The control units of a mobile robot hang on one panel inside its tower, over and beside the battery.

Datum: y from the centre line, z from the floor.
- Two 30 mm square posts at y = ±400 carry it. They end at z = 600.
- Units, about 4 kg in all, by their centres (y, z): motor drivers (-235, 534) and (-235, 584), sounder (-350, 570), computer (5, 535), safety controller (135, 535), circuit board (280, 535), converter (325, 375), fuses (144, 385), terminals (222, 385), contactors (142, 255) and (240, 255). All but the board use M4 screws; nobody can reach behind the panel. The board sits on four M3 standoffs, 140 apart across and 74 up, which are pressed into 4.2 mm holes from behind before the panel is fitted.
- Battery: y = -380 to -115, top at z = 472. It must lift 11 to come out. A steel angle holds it down and comes off first; three M4 screws hold the angle to the panel, at z = 496 and y = -307.5, -247.5 and -187.5.
- A moving cable chain fills y = 56 to 102 up to z = 265.
- The tower's inside is at y = ±443 and z = 653, with 45° corners.
- Some units give off heat. 200 a year.

The battery and the chain leave an L-shaped area, so the panel is a wide band above the battery with a leg down one side. Its lower edge over the battery is at z = 484, 12 mm clear, which is just enough to lift the battery out. The leg starts at y = 112, 10 mm from the chain. The top corners are cut at 45° to follow the tower.

I chose 4 mm aluminium 5052. It spreads the units' heat and needs no paint. It is also thick enough for the M4 screws to be tapped straight into it, with 4 / 0.7 = 5.7 turns of thread, so no nuts are needed behind.

Two slots of 70 x 26 mm let cables through between the rows of units. Bare edges would chafe the cables as the robot drives, so each slot gets push-on edge trim for 4 mm sheet, 2 x 44 + 26π = 170 mm long. I chose toothed nylon trim, which bends round the slots' ends of 13 mm radius. Its lips may be 5 mm deep at most, because the computer's foot lies just under 7 mm from one slot. The flat blank is laser-cut, then drilled and tapped, the board's four standoffs are pressed in, and the trim is pushed on before the panel is fitted.

The part in CadQuery (millimetres):

```python
"""Electronics plate. Spans the two posts above and beside the battery; x = 0 is the face that lies on the posts, and the units hang on the face at x = 4."""

import cadquery as cq

BASE_Z = 50
BEAM_H = 100
BEAM_TOP = BASE_Z + BEAM_H
TUBE = 30
POST_Y = 400
BEARER_H = 22
CHAIN_Y = 79
CHAIN_W = 46
TRAY_Z = BEAM_TOP + BEARER_H
TRAY_T = 3
BATTERY_Y = (-380, -115)
BATTERY_H = 297
BATTERY_TOP = TRAY_Z + TRAY_T + BATTERY_H
STRAP_Y = sum(BATTERY_Y) / 2
STRAP_SCREWS = [(STRAP_Y + y, BATTERY_TOP + 24) for y in (-60, 0, 60)]
RACK_PLATE_T = 4
PLATE_SCREWS = [(-POST_Y, 505), (-POST_Y, 580), (POST_Y, 230), (POST_Y, 580)]
UNITS = {  # places (y, z) on the electronics plate, width, height, depth
    "Servo driver": ([(-235, 534), (-235, 584)], 46, 110, 60),
    "Sounder": ([(-350, 570)], 60, 60, 40),
    "Computer": ([(5, 535)], 150, 110, 55),
    "Safety controller": ([(135, 535)], 68, 100, 70),
    "Converter": ([(325, 375)], 96, 100, 40),
    "Contactor": ([(142, 255), (240, 255)], 50, 56, 60),
    "Fuse holder": ([(144, 385)], 56, 70, 44),
    "Power terminal": ([(222, 385)], 84, 60, 60),
}
LYING = ("Servo driver",)  # these lie over the battery, with their tops toward the middle
EAR = 7
BOARD_AT = (280, 535)
BOARD_HOLES = [(70 * a, 37 * b) for a in (-1, 1) for b in (-1, 1)]
PLATE_PORTS = [(50, 455), (270, 460)]  # cable slots; each gets 170 of toothed edge trim
CLEARANCE = {3: 3.4, 4: 4.5, 5: 5.5, 6: 6.6, 8: 9}
X = cq.Vector(1, 0, 0)


def on_plate(name, copy, across, along):
    """The place (y, z) of a point that lies so far across a unit, and so far toward its top."""
    y, z = UNITS[name][0][copy]
    return (y + along, z + across) if name in LYING else (y + across, z + along)


def unit_screws(name):
    places, _, height, _ = UNITS[name]
    return [on_plate(name, k, 0, s * (height / 2 + EAR)) for k in range(len(places)) for s in (-1, 1)]


edge, step, over = POST_Y + TUBE / 2, CHAIN_Y + CHAIN_W / 2 + 10, BATTERY_TOP + 12

# the two inside corners have a larger radius than the outside ones
inside = cq.selectors.NearestToPointSelector(
    (RACK_PLATE_T / 2, -step + 20, over)
) + cq.selectors.NearestToPointSelector((RACK_PLATE_T / 2, step, 428))
outside = cq.selectors.ParallelDirSelector(X) - inside

plate = (
    cq.Workplane("YZ")
    .polyline([(-edge, over), (-step + 20, over), (-step + 20, 428), (step, 428), (step, 205), (edge, 205), (edge, 612), (edge - 32, 644), (32 - edge, 644), (-edge, 612)])
    .close()
    .extrude(RACK_PLATE_T)
    .edges(outside)
    .fillet(5)
    .edges(inside)
    .fillet(10)
)
plate = (
    plate.pushPoints(PLATE_PORTS)
    .slot2D(70, 26)
    .cutThruAll()
    .pushPoints(PLATE_SCREWS)
    .circle(CLEARANCE[4] / 2)
    .cutThruAll()
    .pushPoints([p for name in UNITS for p in unit_screws(name)] + STRAP_SCREWS)
    .circle(4 / 2)
    .cutThruAll()
    .pushPoints([(BOARD_AT[0] + y, BOARD_AT[1] + z) for y, z in BOARD_HOLES])
    .circle(4.2 / 2)
    .cutThruAll()
)

result = plate
```
